This is the ballast in the round base of a table lamp, hidden under a thin metal shell. Heights are from its underside, radii from the lamp's axis.

- Mass 2 kg or more, to keep the lamp steady with its arms out.
- The shell rests on its top, 35 mm up. Room inside the shell: 68 mm radius up to 21.8 mm, 60 mm above that.
- A 10 mm threaded post comes down the axis and ends 9.8 mm up, threaded to 25.8 mm. Its nut and washer, 9.3 mm high together, pull against this part.
- Beside the nut go a terminal block (M3 at x -25, y 0), two cable clamps (M3 at x ±8, y ±27) and an earth tag (M4 at x 22, y 0). Their loop of flex needs 20 mm of height.
- A 5.6 mm cord enters from +y, 5.8 mm up.
- A flat cover closes the underside with three M3 screws at 48 mm radius, at 30, 150 and 270 degrees.
- 600 a year, dry indoor use.

The room is small for 2 kg, so the material has to be dense and cheap: cast iron. I turn it from bar, because a casting would need a pattern and its seats would still have to be machined.

The outside follows the shell in two steps, 133 mm across up to 21.5 mm and 118 mm above. A round recess of 42 mm radius takes the nut and all the wiring. At 21 mm deep it clears the 20 mm loop, and the nut still lands on the post's thread. The 14 mm roof left above it takes blind holes drilled 10.5 mm deep.

A channel 16 mm wide and 18 mm high lets the cord in and gives it room to rise to its clamp. Recess, channel and tapped holes are all cut from below, in one setting. The volume left is about 320 cm³, which at 7.2 g/cm³ makes 2.3 kg. Paint keeps rust off, with threads and clamping faces left bare.

CAD program (OpenSCAD, mm):

```openscad
// Weight.

$fn = 96;

TUBE_CLEAR = 10.5; // hole that passes a nipple
BASE_TOP = 40;
SHELL_T = 0.8;
COVER_T = 1.2;
PAD_T = 3;
WEIGHT_Z = PAD_T + COVER_T;
WEIGHT_D = 133;
WEIGHT_H = BASE_TOP - SHELL_T - WEIGHT_Z;
STEP_D = 118; // the weight steps in under the shell's bead
STEP_Z = 21.5;
RECESS_R = 42; // room for the nut and the wiring
RECESS_H = 21;
COVER_SPOTS = [for (a = [30, 150, 270]) [48 * cos(a), 48 * sin(a)]];
CHANNEL_W = 16;
CHANNEL_H = 18;
CLAMP_Y = 27;
CLAMP_PITCH = 16;
CONNECTOR_X = -25;
EARTH_X = 22;
M3_SPOTS = [
    [CONNECTOR_X, 0],
    for (y = [1, -1], x = [-1, 1]) [x * CLAMP_PITCH / 2, y * CLAMP_Y]
];
FIXINGS = [
    [3, 0.5, 0, COVER_SPOTS],
    [3, 0.5, RECESS_H, M3_SPOTS],
    [4, 0.7, RECESS_H, [[EARTH_X, 0]]]
]; // thread, pitch, level, places
FIXING_DRILL = 10.5;
FIXING_TAP = 8.5;
CHAMFER = 1;
eps = 0.01;

function drill_point(d) = d / 2 / tan(59);

// The room of a blind hole along +z, with its drill point and its thread.
module drilled(d, depth, thread_d, thread_depth) {
    rotate_extrude()
        polygon([
            [0, -eps],
            [thread_d / 2, -eps],
            [thread_d / 2, thread_depth],
            [d / 2, thread_depth],
            [d / 2, depth],
            [0, depth + drill_point(d)]
        ]);
}

module body() {
    rotate_extrude($fn = 360)
        polygon([
            [0, 0],
            [WEIGHT_D / 2 - CHAMFER, 0],
            [WEIGHT_D / 2, CHAMFER],
            [WEIGHT_D / 2, STEP_Z - CHAMFER],
            [WEIGHT_D / 2 - CHAMFER, STEP_Z],
            [STEP_D / 2, STEP_Z],
            [STEP_D / 2, WEIGHT_H - CHAMFER],
            [STEP_D / 2 - CHAMFER, WEIGHT_H],
            [0, WEIGHT_H]
        ]);
}

module weight() {
    difference() {
        body();

        translate([0, 0, -eps])
            cylinder(r = RECESS_R, h = RECESS_H + eps, $fn = 360);
        translate([-CHANNEL_W / 2, 0, -eps])
            cube([CHANNEL_W, WEIGHT_D, CHANNEL_H + eps]);
        translate([0, 0, -eps])
            cylinder(d = TUBE_CLEAR, h = WEIGHT_H + 2 * eps);

        for (f = FIXINGS, spot = f[3])
            translate([spot[0], spot[1], f[2]])
                drilled(f[0] - f[1], FIXING_DRILL, f[0], FIXING_TAP);
    }
}

weight();
```
